One of twelve identical coils in a servo motor's stator, four in series per phase. Radii are from the motor axis.

1. The drive's voltage fixes 23 turns. Current is 9.4 A rated and 28 A peak.
2. It is wound on a bobbin whose barrel is 9.2 mm wide and 77.5 mm long, round a 75 mm stack. The cheeks leave room from radius 25.9 to 39.95 mm.
3. Coils stand at 30° pitch and must stay 1.2 mm apart.
4. A connection board, 1.6 mm thick, lies 9 mm beyond the rear end of the stack. Both wire ends must pass through it, and the end turns must stay at least 3 mm below it.
5. Class F insulation; 120,000 coils a year.

Copper loss heats the motor, so I want the thickest wire that still fits 23 turns. Enamelled copper of 1.2 mm, laid at 1.25 mm pitch, puts eleven turns in the first layer. With 1.3 mm wire that layer would need about 15 mm, and the bobbin offers 14.05 mm.

The slot widens outward, so the second layer has eight turns and the third four, each starting farther from the bore. This stepped shape keeps neighbouring coils 1.2 mm apart. At 9.4 A the wire carries 9.4 / 1.13 = 8.3 A/mm².

Three layers run in, out and in again. Both tails leave at the rear and stand 1 mm through the board for soldering. The end turns rise 5.4 mm above the stack, 3.6 mm below the board.

The winder bends the wire round the bobbin's corners, at 1.8 mm radius in the first layer.

CAD program (build123d, mm):

```python
"""Coil on a tooth that lies along x from the motor's axis, with z = 0 on the stack's front end; the stack's rear end and the board lie toward -z."""

from build123d import *

SHEET_T = 0.5
SHEETS = 150
STACK_L = SHEETS * SHEET_T
TOOTH_W = 7.2
BOBBIN_FROM = 25  # from the axis
BOBBIN_WALL = 0.9
CHEEK_T = 0.9
CHEEK_H = 9
WIRE_D = 1.2
WIRE_PITCH = 1.25  # over the enamel
WIRE_ROWS = 11
LAYER_STARTS = (2, 6)  # the rows at which the slot has room for the second and the third layer
TAIL_ROOM = 0.25  # the last row stands off so far, for the end turns to pass the start of the wire
WIRE_BEND = 1.8  # the first layer's, round the bobbin's corners
END_TURN_H, END_TURN_PITCH = 2, 1.4  # from the stack to the first layer, and from layer to layer
WIRE_INNER = BOBBIN_FROM + CHEEK_T + 0.05 + WIRE_D / 2  # from the axis to the first row
WIRE_SIDE = TOOTH_W / 2 + BOBBIN_WALL + 0.15 + WIRE_D / 2  # from the tooth's middle to the first layer
BOARD_T = 1.6
TAIL_PROUD = 1


def coil_layers():
    """The rows of each layer in winding order: toward the bore, back over it, and toward the bore again."""
    rows = [WIRE_INNER + k * WIRE_PITCH for k in range(WIRE_ROWS - 1)]
    return [rows[-1] + WIRE_PITCH + TAIL_ROOM, *rows[::-1]], rows[LAYER_STARTS[0] :], rows[LAYER_STARTS[1] :][::-1]


def coil_legs():
    """Where the wire runs through the slots, and in which layer; the second layer's last leg steps out a row, to let the third begin."""
    first, second, third = [[(x, side * (WIRE_SIDE + k * WIRE_PITCH), k) for x in rows for side in (-1, 1)] for k, rows in enumerate(coil_layers())]
    second[-1] = (second[-1][0] + WIRE_PITCH, *second[-1][1:])
    return first + second + third


def coil_path():
    """The wire's corners from tail to tail, and the radius of each bend; both tails pass through the board."""
    legs, tail = coil_legs(), -STACK_L - CHEEK_H - BOARD_T - TAIL_PROUD
    corners, radii = [], []
    for k, pair in enumerate(zip(legs, legs[1:])):
        rise = END_TURN_H + pair[1][2] * END_TURN_PITCH
        corners += [Vector(x, y, -STACK_L - rise if k % 2 else rise) for x, y, _ in pair]
        radii += [WIRE_BEND + layer * WIRE_PITCH for _, _, layer in pair]
    return [Vector(*legs[0][:2], tail), *corners, Vector(*legs[-1][:2], tail)], radii


corners, radii = coil_path()
with BuildPart() as coil:
    with BuildLine() as wire:
        at = corners[0]
        for before, corner, after, radius in zip(corners, corners[1:], corners[2:], radii):
            run = Line(at, corner + (before - corner).normalized() * radius)
            at = corner + (after - corner).normalized() * radius
            TangentArc(run @ 1, at, tangent=run % 1)
        Line(at, corners[-1])
    with BuildSketch(Plane(corners[0])):
        Circle(WIRE_D / 2)
    sweep(path=wire.wire())

result = coil.part
```
